A drone's autopilot measures motion, so it has to float on soft mounts, away from rotors that shake the body at 63 Hz in hover. The case, 44 x 86 mm and 45 g, is taped down in the middle; from there, four gel dampers with M3 threads in 9 mm hexagonal caps stand at x ±22, y ±58, each with a stiffness of 0.45 N/mm upright, and the carrier between case and dampers must stay within 65 x 140 mm, with a way for a lead to the boards below. One goes in each drone, 150 a year.

A flat plate is all that lies between case and dampers. I rout it from 2 mm phenolic laminate, 56 x 128 mm with 5 mm corners. That leaves 6 mm from each screw's centre to the edge, enough to seat the hexagonal caps.

The mass matters as much as the shape. The plate weighs about 18 g, and with case, tape and screws the dampers carry some 70 g. Four of them give 1.8 N/mm, so it bounces at √(1,800 / 0.07) / 2π = 25 Hz. At 63 Hz, about a fifth of the shaking gets through if damping is left out.

Near each end a slot of 24 x 12 mm, 3 mm clear of the case, lets a lead through to the boards below. The four screw holes are 3.4 mm. Everything is cut from one side.

CAD program (CadQuery, mm):

```python
"""Autopilot tray."""

import cadquery as cq

CLEAR = {2: 2.4, 2.5: 2.9, 3: 3.4, 4: 4.5}
PLATE_T = 2
TRAY_SIZE = (56, 128)
TRAY_R = 5
TRAY_SCREW = (22, 58)
TRAY_WINDOW = (24, 12)


def four(x, y, about=(0, 0)):
    return [(about[0] + i * x, about[1] + j * y) for j in (-1, 1) for i in (-1, 1)]


window_y = TRAY_SCREW[1] - TRAY_WINDOW[1] / 2

tray = (
    cq.Workplane("XY")
    .rect(*TRAY_SIZE)
    .extrude(PLATE_T)
    .edges("|Z")
    .fillet(TRAY_R)
    .faces(">Z")
    .workplane()
    .pushPoints([(0, -window_y), (0, window_y)])
    .slot2D(*TRAY_WINDOW)
    .cutThruAll()
    .faces(">Z")
    .workplane()
    .pushPoints(four(*TRAY_SCREW))
    .hole(CLEAR[3])
)

result = tray
```
